A hollow shaft in a robot's forearm turns the wrist through a 97:1 reducer. Its two splined ends are separate pieces, and this part joins them.

- Each end piece has a spigot 63.81 mm in diameter and 15 mm long, behind a shoulder of 76.2 mm diameter. The shoulders face each other 550 mm apart.
- A second shaft, 50.8 mm in diameter, turns independently inside.
- Torque: 144 N m continuous and 357 N m peak, in both directions, at up to 970 rpm.
- The inside is filled with grease, which must not leak out at the joints.
- Quantity: 300 a year.
- The builder's lathes take pieces up to about half a metre long.

At 550 mm the part is too long for the lathe, so it should need no turning. Drawn S355 tube of 69.85 × 3 mm, sawn square to length, meets that. Its nominal bore of 63.85 mm leaves the spigots 0.04 mm of play, but drawn tube of this size keeps its bore only to about ±0.3 mm. With spigots of 63.81 mm, some tubes won't go on and others sit up to 0.34 mm loose. So the designer of the end pieces is asked to have the spigots turned to the measured bore of their own tube, 0.04 mm under it, before welding: to between 63.51 and 64.11 mm, in place of a fixed 63.81 mm. Then they centre the tube, which is modelled with its nominal bore. S355 welds readily, and a weld round each shoulder carries the torque and keeps the grease in.

The wall is ample. The polar moment is 705,000 mm⁴, so the peak torque gives 357,000 × 34.9 / 705,000 = 18 MPa of shear. The tube twists by 0.2° at that torque, which the reducer cuts to 0.002° at the wrist.

The outside stays 3 mm below the shoulders all round, which leaves a step for the weld. Inside, 6.5 mm remain between the tube and the inner shaft.

The part in CadQuery (millimetres):

```python
"""Roll tube. It lies along Z, from -105 at its rear end to 445 at its front end, measured along the forearm from the elbow's axis."""

import cadquery as cq

TUBE = 69.85  # the tube's outside diameter
WALL = 3  # its bore is nominal: the end pieces' spigots are turned 0.04 under the measured bore of their own tube
FRONT = 445  # the Z of its front end
REAR_WELD_X = -105

result = (
    cq.Workplane("XY", origin=(0, 0, REAR_WELD_X))
    .circle(TUBE / 2)
    .circle(TUBE / 2 - WALL)
    .extrude(FRONT - REAR_WELD_X)
)
```
